Between the two copper terminals of a vacuum capacitor goes an insulating ring that is also part of the vacuum wall, holding below 1e-6 mbar at 7.2 kV peak and 13.56 MHz in work, and 12 kV peak on test. Its lower end is the datum: there and 25.5 mm above, it seals against flat soft copper rings of 57 mm bore and 61 mm outside diameter, each backed by a copper cup wall from 57 to 60 mm diameter, while a 53 mm shield can reaches 5.2 mm up inside it and the product may not pass 70 mm diameter. It carries the air pressure and up to 9 N·m of bending from a push on the motor, sees a brazing furnace at about 800 °C, then up to 100 °C and room dust outside, and is needed 3,000 times a year.

This ring has to insulate 12 kV, hold vacuum and survive brazing to copper. Alumina does all three, with low loss at 13.56 MHz. It is pressed, fired and ground on its ends, which are then metallised so that the braze wets them.

The ends stay flat, without a locating step. Copper grows more than alumina in the furnace, and a copper rim held in a step would load the ceramic; on a flat face it can slide.

The section is 63 mm outside and 55 mm inside. With 0.5 mm chamfers against chipping, each flat runs from 56 to 62 mm and supports the braze ring with 0.5 mm to spare on both edges. The bore clears the shield can by 1 mm.

Over 25.5 mm, 12 kV averages 0.47 kV/mm. The outside is glazed so that dirt wipes off. Bending puts 9,000 / 3,930 = 2.3 MPa on the 57 to 60 mm braze band, little for alumina.

CAD program (build123d, mm):

```python
"""Insulator."""

from build123d import *

INSULATOR_D, INSULATOR_H = 63, 25.5
INSULATOR_BORE, INSULATOR_EDGE = 55, 0.5
UP = (Align.CENTER, Align.CENTER, Align.MIN)


def rod(d, z0, z1, mode=Mode.ADD):
    """A cylinder on the axis, from z0 up to z1."""
    with Locations((0, 0, z0)):
        Cylinder(d / 2, z1 - z0, align=UP, mode=mode)


def ring(d, bore, h):
    with BuildPart() as body:
        rod(d, 0, h)
        Hole(bore / 2)
    return body.part


with BuildPart() as insulator:
    add(ring(INSULATOR_D, INSULATOR_BORE, INSULATOR_H))
    chamfer(insulator.edges().filter_by(GeomType.CIRCLE), INSULATOR_EDGE)

result = insulator.part
```
